On an exercise bike, the seat moves fore and aft on a level rail. This part carries the seat along the rail and is clamped to it.

- Rail: 56 mm wide, 26 mm high, corner radius 9 mm. Two screw heads, 3.5 mm high, stand on its top as stops, 185 mm apart between their facing edges.
- Travel: at least 80 mm.
- Post: 38 mm wide, welded under the middle of the rail's width. The part must slide past it.
- Clamp: a metal shoe, 40 mm long, 10 mm wide and 6 mm high, lies on the rail's lower right corner. An M8 screw presses on it at 45 degrees from below; this part must hold screw and shoe.
- Above: a flat 4 mm seat plate with three holes in line along the rail, 28 mm apart. M8 screws reach 8 mm below the plate.
- Load: 1,230 N down, as far as 60 mm behind the part's middle. It must not lift off or rattle.
- 30,000 a year.

The part has the same section all along, so it is an extrusion in 6063-T6 aluminium, sawn to length, then drilled and tapped.

At 90 mm long it has 95 mm of travel between the stops. A load 60 mm behind the middle lies 15 mm beyond its end, so the front tries to lift with 1,230 x 15 / 90 = 205 N. The clamp boss on the right holds it down: the screw pulls at 45 degrees at the part's middle, so it needs 1,230 x 15 / (45 x 0.707) = 580 N, which about 1 Nm on its knob gives. The lip under the rail's rounded left edge stands 1 mm clear of it. With the knob slack, the front can rise by about 1 mm there before the lip catches it. The lip can't reach further in, because the mouth between lip and boss, 44 mm wide, leaves the post 3 mm on each side.

The roof is 9 mm thick. The seat plate's screws engage by 8 mm, one diameter, and end 1 mm short of the rail.

The boss at the lower right has 12 mm of M8 thread at 45 degrees. A channel 10.8 mm wide guides the shoe. As the screw pushes the shoe against the corner, it pulls the roof down on the rail and the left wall against its side. One knob therefore removes play in both directions, and the sliding gaps at the rail's sides can stay at 0.1 and 0.3 mm.

CAD program (CadQuery, mm):

```python
"""Carriage. The origin is the middle of the rail's section and of the part's length; x points right, y up and z to the rear."""

from math import cos, radians, sin, tan
import cadquery as cq


def polar(r, angle):
    return cq.Vector(r * cos(radians(angle)), r * sin(radians(angle)))


CARRIAGE_HALF, CARRIAGE_TOP, CLAMP_ANGLE = 45, 22, -45
CLAMP_FACE = cq.Vector(19, -4) + polar(9, CLAMP_ANGLE)  # on the rail's corner
SHOE_W = 10
SHOE_ROOM = 6.8
CLAMP_THREAD = 12


def clamp_corner(out, across):
    p = CLAMP_FACE + polar(out, CLAMP_ANGLE) + polar(across, CLAMP_ANGLE + 90)
    return p.x, p.y, 1


CARRIAGE = [(-35, -19, 8), (-22, -19, 1), (-22, -13.3, 0.976), (-28.1, -13.3, 4.88), (-28.1, 13, 8), (28.3, 13, 8),
            *(clamp_corner(out, s * (SHOE_W / 2 + 0.4)) for out, s in ((-1.25, 1), (SHOE_ROOM, 1), (SHOE_ROOM, -1), (0.65, -1))), (22, -24, 2),
            *(clamp_corner(SHOE_ROOM + CLAMP_THREAD, across) for across in (-9, 9)), (35, 0, 10), (35, CARRIAGE_TOP, 6), (-35, CARRIAGE_TOP, 6)]
PLATE_SCREWS = (-28, 0, 28)
TAP = 8


def rounded(corners):
    """A closed outline round corners (x, y, radius)."""
    points = [cq.Vector(x, y) for x, y, _ in corners]
    arcs = []
    for k, (_, _, r) in enumerate(corners):
        p = points[k]
        a = (p - points[k - 1]).normalized()
        b = (points[(k + 1) % len(points)] - p).normalized()
        half = a.getAngle(b) / 2
        leg = r * tan(half)
        arcs.append((p - a * leg, p + (b - a).normalized() * (r * (1 / cos(half) - 1)), p + b * leg))

    start = arcs[-1][2]
    outline = cq.Workplane("XY", origin=(0, 0, -CARRIAGE_HALF)).moveTo(start.x, start.y)
    for first, middle, last in arcs:
        outline = outline.lineTo(first.x, first.y).threePointArc((middle.x, middle.y), (last.x, last.y))
    return outline.close()


carriage = rounded(CARRIAGE).extrude(2 * CARRIAGE_HALF)

plate_holes = (
    cq.Workplane("XZ", origin=(0, CARRIAGE_TOP, 0))
    .pushPoints([(0, z) for z in PLATE_SCREWS])
    .circle(TAP / 2)
    .extrude(9.2)
)

clamp_plane = cq.Plane(
    origin=CLAMP_FACE + polar(SHOE_ROOM + CLAMP_THREAD, CLAMP_ANGLE),
    xDir=(0, 0, 1),
    normal=polar(-1, CLAMP_ANGLE),
)
clamp_hole = cq.Workplane(clamp_plane).circle(TAP / 2).extrude(CLAMP_THREAD + 0.2)

result = carriage.cut(plate_holes).cut(clamp_hole)
```
